- Closes the underside of a vacuum pump's base and carries its heat into water.
- Datum: the base's flat underside, 124 mm across, centred on the pump axis. Its openings, apart from the screw threads, lie within 85 mm diameter and hold fore-vacuum.
- The base has four M4 threads, 11 mm deep, on a 55 mm radius at 45°, 135°, 225° and 315°.
- Heat: up to 300 W. Water: 1 L/min at 2 bar, below 25 °C. Water must never be one seal away from the vacuum.
- Both hoses arrive from the same side on G1/8 fittings with 13.5 mm sealing rings.
- The pump may stand on this part on a bench, so nothing may stick out below. Room: 20 mm of height.
- 300 a year, with no casting tools.

Copper conducts well and stands plain water, so the passages need no lining. The plate is milled from 15 mm OFHC, 100 mm square with rounded-off corners.

Three straight drillings make the water path. Two of 6 mm run in from the back, 50 mm apart, and a 7 mm one crosses their ends. Only its mouth needs a plug. At 1 L/min, 300 W warms the water by 4.3 K.

The vacuum seal is a face O-ring of 2 mm cord in a groove 1.5 mm deep, squeezed 25% when metal meets metal. Its 88 mm inner diameter surrounds every vacuum opening in the base's underside. The water stays inside solid copper, and its fittings open only to the air.

Screw heads 4 mm high sit in notches 4.5 mm deep, so the plate stands flat. The notches run out through the corners, which lets a cutter enter from the side.

The model, in OpenSCAD:

```openscad
// Cooling plate, as it stands under the pump: z = 0 is its own underside, and its top, at PLATE_H, meets the base's underside.

$fn = 96;
eps = 0.01;

CLEAR_4 = 4.5;
PIPE = 9.728;  // G1/8
PIPE_DRILL = 8.8;
TAP_ROOM = 2;  // drilled beyond a thread
GLAND_H = 1.5;
GLAND_W = 2.65;
PLATE_W = 100;
PLATE_D = 120;
PLATE_H = 15;
PLATE_SCREWS = [55, 4, 45];  // radius, count, first angle
NOTCH_W = 14;
NOTCH_H = 4.5;
PLATE_SEAL_D = 88;
PIPE_DEPTH = 8.5;
WATER_Y = -22;
WATER_Z = PLATE_H / 2;
WATER_X = 25;
WATER_D = 6;
CROSS_D = 7;
WATER_DEPTH = PLATE_W / 2 - WATER_Y;
CROSS_DEPTH = PLATE_W / 2 + WATER_X + 4;

module band(inner, outer, z, height) {
    rotate_extrude($fn = 256)
        translate([inner / 2, z])
            square([(outer - inner) / 2, height]);
}

// Looks outward from the axis.
module port(angle, radius, z) {
    rotate([0, 0, angle])
        translate([radius, 0, z])
            rotate([0, 90, 0])
                children();
}

module polar(pattern) {
    for (i = [0 : pattern[1] - 1])
        rotate(pattern[2] + i * 360 / pattern[1])
            translate([pattern[0], 0])
                children();
}

module bore(d, depth) {
    translate([0, 0, -depth])
        cylinder(d = d, h = depth + eps);
}

module tapped(d, drill, depth) {
    bore(d, depth);
    bore(drill, depth + TAP_ROOM);
}

module water_ports() {
    for (x = [-WATER_X, WATER_X])
        translate([x, 0, 0])
            port(90, PLATE_W / 2, WATER_Z)
                children();
}

module plug_port() {
    translate([0, WATER_Y, 0])
        port(0, PLATE_W / 2, WATER_Z)
            children();
}

module outline() {
    difference() {
        intersection() {
            square(PLATE_W, center = true);
            circle(d = PLATE_D, $fn = 256);
        }
        polar(PLATE_SCREWS)
            circle(d = CLEAR_4);
    }
}

// Open to the outside, round about the screw.
module notch() {
    hull()
        for (x = [0, NOTCH_W])
            translate([x, 0])
                circle(d = NOTCH_W);
}

difference() {
    linear_extrude(PLATE_H)
        outline();

    translate([0, 0, -eps])
        linear_extrude(NOTCH_H + eps)
            polar(PLATE_SCREWS)
                notch();

    band(PLATE_SEAL_D, PLATE_SEAL_D + 2 * GLAND_W, PLATE_H - GLAND_H, GLAND_H + eps);

    water_ports() {
        tapped(PIPE, PIPE_DRILL, PIPE_DEPTH);
        bore(WATER_D, WATER_DEPTH);
    }

    plug_port() {
        tapped(PIPE, PIPE_DRILL, PIPE_DEPTH);
        bore(CROSS_D, CROSS_DEPTH);
    }
}
```
